Please design the front half of a split gear housing for a robot truck. Datum: the joint plane and the lowest shaft's axis, on the truck's centre line; y runs to the truck's right.

Three parallel shafts stand at heights 0, 30 and 50 mm. Their gears are 39, 25 and 19 mm in diameter and reach 5 mm into your half. Each shaft runs in an 8 x 16 x 5 ball bearing that lies 6 to 11 mm from the joint. The lowest shaft goes on forward to a 13 mm coupling, which grows to 16 mm at 13.4 mm from the joint.

The rear half brings four 2.9 mm thread-forming screws at y = ±19.5, height -17, and y = ±16.5, height 40. Round the lower one at y = -19.5 and the upper one at y = 16.5 it has locating sleeves, 5.4 mm across and 1.5 high. Frame plates stand at y = ±37.5, with screws 9.2 mm ahead of the joint at heights 0 and 30. A box begins 21 mm ahead.

The middle bearing takes up to 225 N. Greased inside, dusty outside; two a year.

Two housings a year rule out a mould or a casting pattern, and the load is mild: 225 N on a 16 x 5 mm seat is 2.8 MPa. So I print it in PA12 and mill what must be true. The three bearing seats and the two 5.45 mm locating sockets are cut in one set-up, since the gears' centre distances and the match with the rear half depend on them. Sockets of 5.6 mm would be too loose for that: 0.2 mm of play on the 5.4 mm sleeves lets the halves shift by 0.1 mm, which over the 17 mm between a shaft's two bearings tilts it by 0.3°, twice the 10 minutes of arc that a ball bearing bears. At 5.45 mm the shift is 0.025 mm and the tilt 5 minutes, or 7 at the top shaft if the halves also turn in their play.

The shell is 13 mm deep, with a 2.5 mm wall that follows the largest and smallest gears; the middle one fits between. Behind each bearing a 14 mm relief keeps the inner ring from rubbing. Only the lowest shaft's relief goes right through, as a 14 mm hole for the coupling; the other two stay closed against dust.

Two bars, 9 mm high, reach across to the frame plates at heights 0 and 30 and take the side screws. The joint screws go into four 8 mm bosses, 11 mm deep.

CAD program (FreeCAD, mm):

```python
"""Front half of the gearbox, in the truck's frame: the joint plane is at x = -11, the front is toward -x, and the lowest shaft's axis is at y = 0, z = 60."""

import math
import FreeCAD as App
import Part
from FreeCAD import Vector

PLATE_Y = 37.5
SHAFT_Z = 60  # the lowest shaft's axis
SCREW_PILOT = 2.3
BEARING_688 = (8, 10.6, 11, 16, 5)
BEARING_W = BEARING_688[4]
MODULE = 1
OUTPUT_TEETH, IDLER_TEETH, INPUT_TEETH = 37, 23, 17
IDLER_Z = SHAFT_Z + MODULE * (OUTPUT_TEETH + IDLER_TEETH) / 2
INPUT_Z = IDLER_Z + MODULE * (IDLER_TEETH + INPUT_TEETH) / 2
GEARBOX_X = -11
GEARBOX_W = 13
GEAR_SHOULDER = 6
GEAR_JOURNAL = GEAR_SHOULDER + BEARING_W
GEARBOX_SCREWS = [(y * s, z) for y, z in ((19.5, 43), (16.5, 100)) for s in (-1, 1)]
GEARBOX_SLEEVES, SLEEVE_SOCKET = GEARBOX_SCREWS[::3], (5.45, 1.8)  # round two of the screws; diameter, length; more play would tilt the shafts
GEARBOX_SIDE_X, GEARBOX_SIDE_Z = -20.2, (60, 90)
SIDES = (1, -1)
X, Y = Vector(1, 0, 0), Vector(0, 1, 0)


def boss(places, way, d, length):
    """Cylinders that run from each place along way."""
    return [Part.makeCylinder(d / 2, length, p, way) for p in places]


def lead_in(places, way, d, size=0.4):
    """A 45 degree chamfer at the mouth of each bore."""
    return [Part.makeCone(d / 2 + size, d / 2 - size, 2 * size, p, way) for p in places]


def hull(circles, x):
    """The face at x inside a taut band round circles (y, z, radius), listed anticlockwise."""
    def on(circle, a):
        y, z, r = circle
        return Vector(x, y + r * math.cos(a), z + r * math.sin(a))

    following = circles[1:] + circles[:1]
    normals = []
    for (y1, z1, r1), (y2, z2, r2) in zip(circles, following):
        normals.append(math.atan2(z2 - z1, y2 - y1) - math.acos((r1 - r2) / math.hypot(y2 - y1, z2 - z1)))
    edges = []
    for k, circle in enumerate(circles):
        turn = (normals[k] - normals[k - 1]) % math.tau
        edges.append(Part.Arc(*(on(circle, normals[k - 1] + turn * f) for f in (0, 0.5, 1))).toShape())
        edges.append(Part.makeLine(on(circle, normals[k]), on(following[k], normals[k])))
    return Part.Face(Part.Wire(edges))


GEARS = ((SHAFT_Z, OUTPUT_TEETH), (IDLER_Z, IDLER_TEETH), (INPUT_Z, INPUT_TEETH))


def tip_radius(teeth):
    return MODULE * (teeth / 2 + 1)


def x(depth):
    return GEARBOX_X - depth


half = hull([(0, z, tip_radius(teeth) + 3.5) for z, teeth in GEARS[::2]], x(0)).extrude(-X * GEARBOX_W)
bosses = boss([Vector(x(0), y, z) for y, z in GEARBOX_SCREWS], -X, 8, 11)
blocks = [Part.makeBox(GEARBOX_W - 4, 2 * PLATE_Y, 9, Vector(x(GEARBOX_W), -PLATE_Y, z - 4.5)) for z in GEARBOX_SIDE_Z]
half = half.multiFuse(bosses + blocks).removeSplitter()

half = half.cut(hull([(0, z, tip_radius(teeth) + 1) for z, teeth in GEARS[::2]], x(0)).extrude(-X * (GEAR_SHOULDER - 0.4)))
seats = [Vector(x(0), 0, z) for z, teeth in GEARS]
half = half.cut(boss(seats, -X, BEARING_688[3], GEAR_JOURNAL))
half = half.cut(boss(seats[:1], -X, 14, 20) + boss(seats[1:], -X, 14, GEAR_JOURNAL + 0.6))
half = half.cut(lead_in([Vector(x(GEAR_SHOULDER - 0.4), 0, z) for z, teeth in GEARS], -X, BEARING_688[3]))
sleeves = [Vector(x(0), y, z) for y, z in GEARBOX_SLEEVES]  # they locate the halves, and are milled with the bearing seats
half = half.cut(boss(sleeves, -X, *SLEEVE_SOCKET))
half = half.cut(boss([Vector(x(-2), y, z) for y, z in GEARBOX_SCREWS], -X, SCREW_PILOT, 13))
for t in SIDES:
    half = half.cut(boss([Vector(GEARBOX_SIDE_X, t * PLATE_Y, z) for z in GEARBOX_SIDE_Z], Y * -t, SCREW_PILOT, 11.5))

result = half.removeSplitter()
Part.show(result)
```
